- Body of a small quadcopter: it joins two rotor-carrying tubes and houses the electronics.
- Datum: centre of its underside, nose at -y, left at +x.
- Tubes: 10 mm square, along x at y = ±90, tops at z = 23, bolted down from above by M3 at x = ±24. Each end lifts with 9 N in flight and is pushed up with 20 N in a hard landing.
- Lid at z = 23: 206 mm long, up to 78 wide, twelve M3 screws.
- Circuit board closing the underside: 60 x 206 mm, eight M3 screws. Its parts need 50 mm of width and reach z = 20.6. Six of its screws also hold a cover below it, on which a gripper's load pulls down with 10 N.
- Four pairs of power leads enter low down, near the tubes.
- Openings: battery socket 20.9 x 10.3 mm, tail centre, on the board; USB on the left at y = 0, z = 9, and on the right at y = 9, z = 19; gripper plug on the right at y = 0, on the board; rangefinder facing forward at z = 16; two aerials' 2.6 mm stems in the tail, at x = 0, z = 13.5 and at x = 13.3, z = 9; a breather for the barometer in the nose at z = 8; a radio's lead on each side at y = -36, which comes down through a window in the lid.
- Pupils reopen it often. 200 a year.

So many openings at 200 a year suit filament printing, here in PETG. It prints upside down on its wide top face. The tube saddles then open toward the bed, and their floors are bridges only 10.4 mm long.

The lower box is 56 mm wide with 1.8 mm walls, two beads of one width, which leaves 52.4 mm inside. The top 10 mm widens to the lid's outline and takes the tubes in full depth, so the lid clamps them. From y = -31 forward, a curved blend eases the corner under the wider band. Along the walls it is less than 0.5 mm deep and carries next to nothing: the band, 10 mm deep, bears its own overhang of up to 11 mm, and lies on the bed while it prints. Pockets under the lid's windows thin it to 2 mm at their deepest; the lid's outer screws stand beside them, in full depth.

Screws that are undone often need metal threads, so 4 mm bores take melted-in M3 inserts: twelve for the lid, eight for the board and four under the tubes.

Notches 20 mm wide and 7.5 mm high admit the power leads and their plugs. The tail notch is 21.5 x 10.7 mm, a close fit round the battery socket. USB windows of 13 x 9.5 mm pass a plug's grip. The rangefinder looks out of a flared recess.

The part in CadQuery (millimetres):

```python
"""Hull."""

import cadquery as cq

SIDES = (1, -1)
CORNERS = ((1, -1), (-1, -1), (-1, 1), (1, 1))  # signs of x and y: front left, front right, rear right, rear left
ROTOR_Y = 90
INSERT_D = 4
INSERT_HOLE_L = 5.4
BOSS_D = 8
INSIDE_R = 1.5  # least inside corner of a routed plate
LEAD_IN = 0.4
TUBE = 10
TUBE_Z = 46
TUBE_TOP = TUBE_Z + TUBE / 2
TUBE_BOLT_X = 24  # through the tube's lower wall into the hull's saddles
TUBE_BOLTS = [(sx * TUBE_BOLT_X, sy * ROTOR_Y) for sx, sy in CORNERS]
HULL_W, HULL_L, HULL_H, HULL_R, HULL_WALL = 56, 206, 23, 10, 1.8
HULL_Z = TUBE_TOP - HULL_H
HULL_LAYER = 0.25
NOSE_Y, TAIL_Y = -HULL_L / 2, HULL_L / 2
DECK_EDGE = ((20, NOSE_Y, 20), (36, -100, 5), (36, -78, 30), (39, -60, 30), (39, -31, 6), (HULL_W / 2, -6, 10),
             (HULL_W / 2, 68, 10), (31, 76, 10), (31, TAIL_Y, 5))
FRONT_WINDOW = ((28, -53, INSIDE_R), (28, -74, INSIDE_R), (31.5, -74, INSIDE_R), (36, -58, 3), (36, -53, INSIDE_R))
REAR_WINDOW = ((28, -40, INSIDE_R), (35.5, -40, INSIDE_R), (35.5, -31, 3), (28, -14, INSIDE_R))
BOSS_X, FRONT_BOSS_Y, REAR_BOSS_Y = 23.5, -42, 24
END_SCREW_X, END_SCREW_Y, SADDLE_SCREW_Y = 19.5, 99, 80
DECK_SCREWS = [(s * x, y) for x, y in ((END_SCREW_X, -END_SCREW_Y), (31, -SADDLE_SCREW_Y), (35.3, -46), (BOSS_X, REAR_BOSS_Y),
                                       (BOSS_X, SADDLE_SCREW_Y), (END_SCREW_X, END_SCREW_Y)) for s in SIDES]
END_SCREWS = [(sx * END_SCREW_X, sy * END_SCREW_Y) for sx, sy in CORNERS]
NOSE_SCREWS = END_SCREWS[:2]
COVER_SCREWS = END_SCREWS[2:] + [(s * BOSS_X, y) for y in (FRONT_BOSS_Y, REAR_BOSS_Y) for s in SIDES]
BOARD_SCREWS = NOSE_SCREWS + COVER_SCREWS
GUSSET_TOP, GUSSET_R = 31, 10
POCKET_X, POCKET_DEPTH = 32, 8  # the keel of the pockets under the deck's windows
SADDLE_PLAY, SADDLE_X, SADDLE_Y = 0.4, TUBE_BOLT_X - BOSS_D / 2, 82
WIRE_NOTCH_Y, WIRE_NOTCH_W, WIRE_NOTCH_H = 83, 20, 7.5
LEAD_SLOT_Y, LEAD_SLOT_W, LEAD_SLOT_H = -36, 3.6, 7.1
RECESS_Z, RECESS_MOUTH, RECESS_FLOOR, RECESS_DEPTH = 44, (22, 12.5), (15, 5.5), 3.5
RECESS_WINDOW, RECESS_PAD = (9.5, 3.3), (26, 18)
BREATHER_Z, BREATHER_D = 36, 1.6
USB_WINDOW = (13, 9.5)  # passes a Micro-B plug's 10.6 x 8.5 grip or a USB-C plug's 12.4 x 6.5
GRIPPER_NOTCH = (10.5, 6)  # round the gripper's socket
TAIL_NOTCH = (21.5, 10.7)
BOARD_T = 1.6
FC_STANDOFF = 4
GROMMET_FLANGE = 2.2
FC_Z = HULL_Z + FC_STANDOFF + GROMMET_FLANGE
FC_USB_Z = FC_Z + BOARD_T + 1.45
PI_USB_Y = 9
AERIAL_Z = 41.5
AERIAL_D = 2.6
VIDEO_AERIAL_X = 13.3
VIDEO_AERIAL_Z = 37
TOF_BOARD = (20, 12, 1.2)
TOF_Y = NOSE_Y + RECESS_DEPTH + HULL_WALL
GRIPPER_AT = (-26, 0, 270)


def rounded(corners):
    """A sketch of a polygon given as x, y and corner radius."""
    points = [corner[:2] for corner in corners]
    shape = cq.Sketch().polygon(points + points[:1])
    for x, y, radius in corners:
        if radius:
            shape = shape.vertices(cq.selectors.NearestToPointSelector((x, y, 0))).fillet(radius).reset()
    return shape


def mirrored(corners):
    return tuple((-x, y, radius) for x, y, radius in reversed(corners))


def deck_outline():
    return rounded(DECK_EDGE + mirrored(DECK_EDGE))


def deck_windows():
    windows = []
    for window in (FRONT_WINDOW, REAR_WINDOW):
        windows += [rounded(window), rounded(mirrored(window))]
    return windows


def window_pockets():
    """The pockets under the deck's windows; their floors are troughs, which print without support."""
    windows = cq.Workplane("XY").placeSketch(*deck_windows()).extrude(-POCKET_DEPTH)
    return (
        cq.Workplane("XZ")
        .rarray(2 * POCKET_X, 1, 2, 1)
        .polygon(4, 2 * POCKET_DEPTH)
        .extrude(HULL_L / 2, both=True)
        .intersect(windows)
    )


band_z = HULL_H - TUBE
slot_w = TUBE + SADDLE_PLAY
pad_depth = -NOSE_Y - ROTOR_Y - slot_w / 2

# the blend under the band, and the band that takes the tubes
blend_plane = cq.Workplane("XZ", origin=(0, DECK_EDGE[4][1], band_z - GUSSET_R))
blend = (
    blend_plane.rect(2 * GUSSET_TOP, 2 * (GUSSET_R + 1))
    .extrude(HULL_L / 2)
    .intersect(
        cq.Workplane("XY", origin=(0, 0, band_z - GUSSET_R))
        .box(2 * HULL_W, 2 * HULL_L, HULL_H, centered=(True, True, False))
    )
    .cut(
        cq.Workplane("XZ", origin=(0, DECK_EDGE[4][1], band_z - GUSSET_R))
        .pushPoints([(s * GUSSET_TOP, 0) for s in SIDES])
        .circle(GUSSET_R)
        .extrude(HULL_L / 2)
    )
    .intersect(cq.Workplane("XY").placeSketch(deck_outline()).extrude(HULL_H))
)
band = cq.Workplane("XY", origin=(0, 0, band_z)).placeSketch(deck_outline()).extrude(TUBE)
hull = (
    cq.Workplane("XY")
    .box(HULL_W, HULL_L, band_z, centered=(True, True, False))
    .edges("|Z")
    .fillet(HULL_R)
    .union(band)
    .union(blend)
)

# the room inside, less saddles and bosses
hull_corners = [(sx * HULL_W / 2, sy * HULL_L / 2) for sx, sy in CORNERS]
saddle_blocks = (
    cq.Workplane("XY")
    .pushPoints(hull_corners)
    .box(HULL_W - 2 * SADDLE_X, HULL_L - 2 * SADDLE_Y, HULL_H, centered=(True, True, False))
    .edges("|Z")
    .fillet(1)
)
end_blocks = (
    cq.Workplane("XY")
    .pushPoints(hull_corners)
    .box(HULL_W - 2 * END_SCREW_X + BOSS_D, 2 * pad_depth - 0.4, HULL_H, centered=(True, True, False))
    .edges("|Z")
    .fillet(BOSS_D / 4)
)
bosses = (
    cq.Workplane("XY")
    .pushPoints([(s * (BOSS_X + BOSS_D / 2), y) for y in (FRONT_BOSS_Y, REAR_BOSS_Y) for s in SIDES])
    .slot2D(2 * BOSS_D, BOSS_D)
    .extrude(HULL_H)
)
room = (
    cq.Workplane("XY")
    .box(HULL_W - 2 * HULL_WALL, HULL_L - 2 * HULL_WALL, HULL_H, centered=(True, True, False))
    .edges("|Z")
    .fillet(HULL_R - HULL_WALL)
    .cut(saddle_blocks)
    .cut(end_blocks)
    .cut(bosses)
)
hull = (
    hull.cut(room)
    .union(
        cq.Workplane("XY", origin=(0, 0, HULL_H))
        .pushPoints([(s * BOSS_X, SADDLE_SCREW_Y) for s in SIDES])
        .circle(BOSS_D / 2)
        .extrude(-POCKET_DEPTH)
    )
    .union(
        cq.Workplane("XY", origin=(0, NOSE_Y, HULL_H - RECESS_PAD[1]))
        .box(RECESS_PAD[0], pad_depth, RECESS_PAD[1], centered=(True, False, False))
    )
    .cut(window_pockets().translate((0, 0, HULL_H)))
)

# saddles, which square and carry the tubes, and the notches for their leads
for s in SIDES:
    hull = hull.cut(
        cq.Workplane("YZ", origin=(0, s * ROTOR_Y, HULL_H))
        .polyline([
            (-slot_w / 2, -TUBE),
            (slot_w / 2, -TUBE),
            (slot_w / 2, -LEAD_IN),
            (slot_w / 2 + 2 * LEAD_IN, LEAD_IN),
            (-slot_w / 2 - 2 * LEAD_IN, LEAD_IN),
            (-slot_w / 2, -LEAD_IN),
        ])
        .close()
        .extrude(HULL_W, both=True)
    )
hull = (
    hull.cut(
        cq.Workplane("XY")
        .pushPoints([(0, -WIRE_NOTCH_Y), (0, WIRE_NOTCH_Y)])
        .box(2 * HULL_W, WIRE_NOTCH_W, 2 * WIRE_NOTCH_H)
        .edges("|X")
        .fillet(2)
    )
    .cut(
        cq.Workplane("XY", origin=(0, 0, band_z))
        .pushPoints([(s * (HULL_W + TUBE) / 2, -ROTOR_Y) for s in SIDES])
        .box(TUBE, slot_w, TUBE)  # the front floors end at the wall
    )
    .cut(
        cq.Workplane("XY", origin=(0, 0, HULL_H - LEAD_SLOT_H))
        .pushPoints([(s * HULL_W / 2, LEAD_SLOT_Y) for s in SIDES])
        .box(3 * HULL_WALL, LEAD_SLOT_W, LEAD_SLOT_H, centered=(True, True, False))
    )
    .cut(
        cq.Workplane("XY", origin=(0, 0, FC_USB_Z - HULL_Z))
        .box(HULL_W, USB_WINDOW[0], USB_WINDOW[1], centered=(False, True, True))
        .edges("|X")
        .fillet(2)
    )
    .cut(
        cq.Workplane("XY", origin=(-HULL_W, PI_USB_Y, HULL_H))
        .box(HULL_W, USB_WINDOW[0], 2 * USB_WINDOW[1], centered=(False, True, True))
        .edges("|X")
        .fillet(2)
    )
    .cut(
        cq.Workplane("XY", origin=(-HULL_W, GRIPPER_AT[1], 0))
        .box(HULL_W, GRIPPER_NOTCH[0], 2 * GRIPPER_NOTCH[1], centered=(False, True, True))
        .edges("|X")
        .fillet(1)
    )
)

# nose: the rangefinder's recess, window and pocket, and the barometer's breather
nose = (0, NOSE_Y, RECESS_Z - HULL_Z)
hull = (
    hull.cut(
        cq.Workplane("XZ", origin=nose)
        .rect(*RECESS_MOUTH)
        .workplane(offset=-RECESS_DEPTH)
        .rect(*RECESS_FLOOR)
        .loft()
    )
    .cut(
        cq.Workplane("XZ", origin=nose)
        .rect(*RECESS_WINDOW)
        .pushPoints([(0, BREATHER_Z - RECESS_Z)])
        .circle(BREATHER_D / 2)
        .extrude(-pad_depth)
    )
    .cut(
        cq.Workplane("XY", origin=(0, TOF_Y, 0))
        .box(TOF_BOARD[0] + 0.6, pad_depth, HULL_H, centered=(True, False, False))
    )
)

# tail: the battery socket's notch and the aerials' holes
hull = hull.cut(
    cq.Workplane("XZ", origin=(0, TAIL_Y, 0))
    .rect(TAIL_NOTCH[0], 2 * TAIL_NOTCH[1])
    .pushPoints([(0, AERIAL_Z - HULL_Z), (VIDEO_AERIAL_X, VIDEO_AERIAL_Z - HULL_Z)])
    .circle(AERIAL_D / 2)
    .extrude(2 * HULL_WALL)
)

deck_holes = (
    cq.Workplane("XY", origin=(0, 0, HULL_H))
    .pushPoints(DECK_SCREWS)
    .circle(INSERT_D / 2)
    .extrude(-INSERT_HOLE_L)
)
tube_holes = (
    cq.Workplane("XY", origin=(0, 0, band_z))
    .pushPoints(TUBE_BOLTS)
    .circle(INSERT_D / 2)
    .extrude(-(band_z - WIRE_NOTCH_H + 1))
)
# two steps, over which the floor is bridged round its hole
long_steps = (
    cq.Workplane("XY", origin=(0, 0, band_z))
    .pushPoints(TUBE_BOLTS)
    .rect(INSERT_D, slot_w)
    .extrude(-HULL_LAYER)
)
square_steps = (
    cq.Workplane("XY", origin=(0, 0, band_z))
    .pushPoints(TUBE_BOLTS)
    .rect(INSERT_D, INSERT_D)
    .extrude(-2 * HULL_LAYER)
)
board_holes = cq.Workplane("XY").pushPoints(BOARD_SCREWS).circle(INSERT_D / 2).extrude(INSERT_HOLE_L)

result = hull.cut(deck_holes).cut(tube_holes).cut(long_steps).cut(square_steps).cut(board_holes)
```
